- Carries the power electronics of a 48 V vehicle above its battery. Datum: middle of the tray's seat.
- Supports: four ledges with M4 nuts at (±145, ±96).
- Room: 456 x 246, entered from above through an opening of 420 x 210. A battery bracket reaches to 1.5 mm below the seat at x -157.
- Units on 3 mm feet, M4, hole offsets in brackets:
  - drivers at (53, ±52) [±71, ±40];
  - converters at (168, ±52) [0, ±43];
  - contactor (-66, 42) and precharge unit (-66, 86) [±28, 0];
  - bus block (-183, -46) and safety relay (-135, -36) [0, ±48];
  - fuse holder (-183, 56) [0, ±38].
- Control board on M3 standoffs at (-69, -44) [±35, ±53].
- Battery leads come up at (-128, 62) through a grommet for a 40 mm hole.
- Load: 2.4 kg at 2 g. All units are fitted from above, on the bench. 100 a year.

Everything is wired on the bench and dropped in as one plate, so the units' screws have to hold without nuts underneath, where the battery's bracket comes within 1.5 mm. I therefore tap the plate itself. At 4.76 thick an M4 thread has almost seven turns, and an M4 x 8 through a 3 mm foot ends about flush below.

The material is 6061 aluminium, laser-cut, then drilled and tapped at the 22 unit holes. A thinner sheet with clinch nuts would add 22 pressed parts for a load of only 47 N.

The outline is 410 x 206 with 6 mm corners. It drops through the box's opening with 2 mm to spare at its long edges, and still keeps 4 mm of metal outside the outermost holes.

Four 4.5 mm holes take the screws into the ledges. Four of 3.4 take the standoffs' screws from below, and one 40 mm hole takes the grommet for the battery leads.

The model, in FreeCAD:

```python
"""Electrics tray."""

import FreeCAD as App
import Part
from FreeCAD import Vector

THICK = 4.76
CLEAR = {3: 3.4, 4: 4.5, 5: 5.5, 6: 6.6, 8: 8.5, 12: 12.5}  # clearance hole of each screw
TRAY = (410, 206)
TRAY_SCREW = (145, 96)
TRAY_HOLE = 40
DRIVER_AT, DRIVER_HOLES = [(53, -52), (53, 52)], [(x, y) for x in (-71, 71) for y in (-40, 40)]
CONVERTER_AT, CONVERTER_HOLES = [(168, -52), (168, 52)], [(0, -43), (0, 43)]
CONTACTOR_AT, PRECHARGE_AT, CONTACTOR_HOLES = (-66, 42), (-66, 86), [(-28, 0), (28, 0)]
BUS_AT, SAFETY_AT, BUS_HOLES = (-183, -46), (-135, -36), [(0, -48), (0, 48)]
FUSE_AT, FUSE_HOLES = (-183, 56), [(0, -38), (0, 38)]
CONTROL_AT = (-69, -44)
CONTROL_HOLES = [(x, y) for x in (-53, 53) for y in (-35, 35)]
BATTERY_LEADS = (-128, 62)


def corners_of(x, y):
    return [(u * x, v * y) for u in (-1, 1) for v in (-1, 1)]


def holes_at(places, radius):
    return [Part.makeCylinder(radius, THICK + 2, Vector(x, y, -1)) for x, y in places]


TRAY_SCREWS = [(x + u, y + v) for places, holes in ((DRIVER_AT, DRIVER_HOLES), (CONVERTER_AT, CONVERTER_HOLES), ([CONTACTOR_AT, PRECHARGE_AT], CONTACTOR_HOLES), ([BUS_AT, SAFETY_AT], BUS_HOLES), ([FUSE_AT], FUSE_HOLES))
               for x, y in places for u, v in holes]
STANDOFFS = [(CONTROL_AT[0] - v, CONTROL_AT[1] + u) for u, v in CONTROL_HOLES]

tray = Part.makeBox(TRAY[0], TRAY[1], THICK, Vector(-TRAY[0] / 2, -TRAY[1] / 2, 0))
tray = tray.makeFillet(6, [e for e in tray.Edges if e.BoundBox.ZLength > THICK / 2])
tray = tray.cut(
    holes_at([BATTERY_LEADS], TRAY_HOLE / 2)
    + holes_at(corners_of(*TRAY_SCREW), CLEAR[4] / 2)
    + holes_at(TRAY_SCREWS, 4 / 2)  # M4
    + holes_at(STANDOFFS, CLEAR[3] / 2)
)

result = tray
Part.show(result)
```
